Along the back of a robot's floor track, a guard has to keep sheet corners and swarf away from the outer side of a guide rail. It is fixed to the outer face of a steel beam, on a bed module 2,835 mm long, and another guard follows on the next module without touching it. Taking the beam's top as zero, its outer face is flat up to −12 mm, where the corner radius begins, and the rail's top is at +63 mm. Ball blocks run past 12 mm inside the plane of that face. A rim of the carriage passes 15 mm outside that plane, with its lower edge at +105 mm. The guard should stand a knock of 200 N at its top edge, spread over 100 mm. Forty are needed a year.

This can be a plain flat bar on edge, 4 × 85 mm in S235, sawn to length and welded to the beam. It reaches from −21 to +64 mm: 9 mm of it lies on the flat of the beam's face, and its top ends 1 mm above the rail, well under the carriage's rim.

Lying against the outside of the face, it leaves the blocks their full 12 mm. A knock of 200 N at the top has a lever of 76 mm down to the flat. Over 100 mm of bar, 4 mm thick, that bends it with 57 MPa, which mild steel takes without a lasting dent.

I cut it to 2,834.5 mm, half a millimetre short at the joint, so that the two guards don't meet before the modules do.

The model, in FreeCAD:

```python
"""Left guard."""

import FreeCAD as App
import Part
from FreeCAD import Vector

BED_MODULES = (27, 21, 14)  # in rail pitches; three bolted modules, each of which the router's table takes
SEAT_GAP = 0.5  # milled after welding
GUARD_T = 4
GUARD_Z = (215, 300)
RAIL_PITCH = 105  # profile rail size 45

length = BED_MODULES[0] * RAIL_PITCH - SEAT_GAP
w = GUARD_T
h = GUARD_Z[1] - GUARD_Z[0]

# A length of stock along x, its middle at the origin; w lies along y.
result = Part.makeBox(length, w, h, Vector(-length / 2, -w / 2, -h / 2))
Part.show(result)
```
